This is the visible cover for the door-side half of a delivery robot's round body, 2,000 a year. Heights are from the floor, X runs from the body's axis to the door.

Its foot hangs 1 above a light ring, top at 228, radius 240; a rib on the ring, 3 high and 235.5 in outer radius, locates the foot from inside. At X 0 it meets the rear cover, whose outside has radius 213 above 490 and flares to 240 at the foot. A cap closes the top on a plane that falls 14° toward the door, 848 high on the axis. The opening in front shows a fixed shield of radius 204 up to 600, and above it a turning door of radius 199. It is screwed to two side rails, outer faces at Y ±209, with M3 at X 9, heights 520 and 705. Magnets of 8 mm reach the rails at X 0, heights 502, 596 and 690; they hold 38 mm wide trim strips over the joint. Our moulds open straight, without slides.

A half-round cover draws out of a straight mould along X, so I split the joint there and mould it in ABS, which takes knocks and gives a glossy white surface without paint.

Plastic has to flow about 700 mm from the foot to the far upper corners. At 4 mm that is 175 times the wall; at 3 mm it would be over 230, too far for one gate.

Round the door opening the skin turns inward and ends 0.3 from the shield and 2 from the door, so no raw edge or wide gap shows. The outer edge is rounded by 4. 

Inside, flat seats with a slight draft meet the rails. The four countersunk holes run across the draw, so they are drilled in a jig; the trim strips hide them. Half-round notches in the joint let the magnets through.

The part in CadQuery (millimetres):

```python
"""Front shell."""

from math import radians, tan
import cadquery as cq

SHELL_WALL = 4
SEAM = 0.3  # gap between neighbouring covers
FAR = 600  # length of cutters that run right through
RING_Z1 = 228
RING_R1 = 240
RING_GAP = 1  # over and under the ring; it takes up the frame's tolerances
JACKET_Z = RING_Z1 + RING_GAP
BODY_R, FLARE_Z = 213, 490  # the jacket is a cylinder above FLARE_Z
DRUM_R = 204  # the shield's outside
SLOPE, LEDGE_Z = 14, 848  # the plane of the ledge and the cap's hem, and its height on the axis
LEDGE_FRONT_X, LEDGE_REAR_X, EDGE_R = 135, -131, 4
JACKET_EDGE = [(274, 210, 0), (206, 390, 40), (155, 500, 520),
               (LEDGE_FRONT_X, LEDGE_Z - LEDGE_FRONT_X * tan(radians(SLOPE)), 22),
               (LEDGE_REAR_X, LEDGE_Z - LEDGE_REAR_X * tan(radians(SLOPE)), 62), (-273, 210, 0)]
STRIP_MAGNET_D = 8
STRIP_MAGNETS_Z = (502, 596, 690)
MAGNET_PLAY = 0.4
SILL_Z = 600
DOOR_R = 199
CLEAR = {3: 3.4, 4: 4.5, 5: 5.5, 6: 6.6}  # ISO 273, medium
SHELF_Z = 483
RAIL_Y = BODY_R - SHELL_WALL
RAIL_W = 34
RAIL_PITCH = 18
RAIL_SCREW_Z = (520, 705)
RAIL_TOP, SHELL_SCREW_Y = RAIL_SCREW_Z[1] + 12, BODY_R - 0.4


def outline(corners):
    """A sketch through corners (x, y, radius)."""
    points = [c[:2] for c in corners]
    sketch = cq.Sketch().polygon(points + points[:1])
    for x, y, radius in corners:
        if radius:
            sketch = sketch.vertices(cq.selectors.NearestToPointSelector((x, y, 0))).fillet(radius).reset()
    return sketch


def in_front_of(x):
    """The half space ahead of x."""
    return cq.Workplane("XY").box(FAR, 2 * FAR, 2 * FAR, centered=(False, True, False)).translate((x, 0, 0))


def beside(path, gap):
    """The corners of a path moved to its left by gap, each with +1 for a left turn or -1 for a right turn."""
    points = [cq.Vector(p[0], p[1], 0) for p in path]
    ways = [(b - a).normalized() for a, b in zip(points, points[1:])]
    out = []
    for p, a, b in zip(points, ways[:1] + ways, ways + ways[-1:]):
        q = p + cq.Vector(-a.y - b.y, a.x + b.x, 0) * (gap / (1 + a.dot(b)))
        out.append((q.x, q.y, 0 if a is b else 1 if a.cross(b).z > 0 else -1))
    return out


def flared_body(inset=0):
    return (
        cq.Workplane("XZ")
        .moveTo(0, JACKET_Z)
        .lineTo(0, 950)
        .lineTo(BODY_R - inset, 950)
        .lineTo(BODY_R - inset, FLARE_Z)
        .tangentArcPoint((RING_R1 - inset, JACKET_Z), relative=False)
        .close()
        .revolve(360, (0, 0, 0), (0, 1, 0))
        .rotate((0, 0, 0), (0, 0, 1), 180)
    )


def jacket_side_view(inset=0):
    return outline([(x, y, c[2] - turn * inset) for (x, y, turn), c in zip(beside(JACKET_EDGE, inset), JACKET_EDGE)])


def jacket_body(inset=0):
    """The front half of the jacket, solid."""
    side_view = cq.Workplane("XZ").placeSketch(jacket_side_view(inset)).extrude(FAR / 2, both=True)
    return flared_body(inset).intersect(side_view).intersect(in_front_of(-10))


def on_rim(edge):
    """Only the edges between the skin and the side view run both along X and along Z."""
    box = edge.BoundingBox()
    return box.xlen > 0.01 and box.zlen > 0.01


def countersink(d=3, depth=8):
    """The cutter for an ISO 10642 head whose top lies at the origin, facing +Y."""
    head, hole = 1.12 * d, CLEAR[d] / 2
    return (
        cq.Workplane("XY")
        .polyline([(0, -depth), (hole, -depth), (hole, hole - head), (head + 1, 1), (0, 1)])
        .close()
        .revolve(360, (0, 0, 0), (0, 1, 0))
    )


def magnet_notches():
    """Where the strips' magnets reach through the jacket's seams to the side rails."""
    return (
        cq.Workplane("XZ")
        .pushPoints([(0, z) for z in STRIP_MAGNETS_Z])
        .circle((STRIP_MAGNET_D + MAGNET_PLAY) / 2)
        .extrude(FAR / 2, both=True)
    )


def jacket_opening():
    """The room that the jacket leaves for the shield and door."""
    gap = DRUM_R + SEAM
    steps = [(gap, 100), (gap, SILL_Z + SEAM), (DOOR_R + 2, SILL_Z + SEAM), (DOOR_R + 2, 990)]
    return (
        cq.Workplane("XZ")
        .polyline([(0, 100), *steps, (0, 990)])
        .close()
        .revolve(360, (0, 0, 0), (0, 1, 0))
        .rotate((0, 0, 0), (0, 0, 1), 180)
    )


def shell_moulding():
    flat = [(0, RAIL_Y + 0.16), (RAIL_W / 2 + 1, RAIL_Y - 0.04)]  # drafted seats for the side rails
    seats = (
        cq.Workplane("XY", origin=(0, 0, SHELF_Z))
        .polyline(flat + [(x, -y) for x, y in flat[::-1]])
        .close()
        .extrude(RAIL_TOP + 1 - SHELF_Z)
    )
    return (
        jacket_body()
        .edges()
        .filter(on_rim)
        .fillet(EDGE_R)
        .cut(jacket_body(SHELL_WALL))
        .cut(seats)
        .cut(jacket_opening())
        .cut(magnet_notches())
        .intersect(in_front_of(SEAM / 2))
    )


part = shell_moulding()
for z in RAIL_SCREW_Z:  # under the strips
    screw = countersink().translate((RAIL_PITCH / 2, SHELL_SCREW_Y, z))
    part = part.cut(screw).cut(screw.mirror("XZ"))

result = part
```
